A box with two cooling fans hangs on the sheet-steel side of a furnace's cap, on four posts, and each post holds one corner of a fan's frame exactly 25.8 mm out from the sheet. The post takes an M4 screw that comes from outside through guard, box and fan and reaches 5.8 mm past the frame's back face; the box is taken off for service, so the thread is used again and again. Box, fans and guards weigh about 0.9 kg, or 2.2 N on each post, the nearest wall of the box is 8 mm from the screw's axis, and the edge of the air window in the sheet is 12.5 mm from it. Warm, dry air flows past; with eight in a furnace, 480 are needed a year.

A post this lightly loaded is governed by its length and its thread. I saw it from 10 mm round bar of S235, which welds readily to the cap's steel and is powder-coated with it, the thread masked.

The length is 25.8 mm, the distance from sheet to fan. A shorter post would let the screw pull the box's face inward, and a longer one would hold the box off the cap.

The 10 mm diameter leaves 3 mm of steel round the M4 thread and 3 mm of air to the box's wall. The thread is 10 mm deep. The screw uses 5.8 mm of it, about one and a half diameters, and has 4.2 mm to spare before it could bottom and leave the fan loose.

The hole is blind, drilled 12 mm deep. The remaining 13.8 mm is solid, so the whole end face can be welded to the sheet and the weld stays away from the thread.

CAD program (FreeCAD, mm):

```python
"""Fan pillar. Stands on the cap's side and takes an outer screw of a fan; tapped M4"""

import FreeCAD as App
import Part
from FreeCAD import Vector

SKIN_T = 1.2
TAP_DRILL, TAP_LEAD = 3.3, 2  # a blind M4 hole is drilled so much deeper than its thread
FAN_BOX_D = 52
FAN_T = 25
PILLAR_L = FAN_BOX_D - SKIN_T - FAN_T
PILLAR_THREAD = 10
BOSS_D = 10
Z = Vector(0, 0, 1)


def blind_m4(start, way, depth):
    thread = Part.makeCylinder(4 / 2, depth, start, way)
    drill = Part.makeCylinder(TAP_DRILL / 2, depth + TAP_LEAD, start, way)
    return thread.fuse(drill)


pillar = Part.makeCylinder(BOSS_D / 2, PILLAR_L)
pillar = pillar.cut(blind_m4(Vector(0, 0, PILLAR_L), -Z, PILLAR_THREAD)).removeSplitter()

result = pillar
Part.show(result)
```
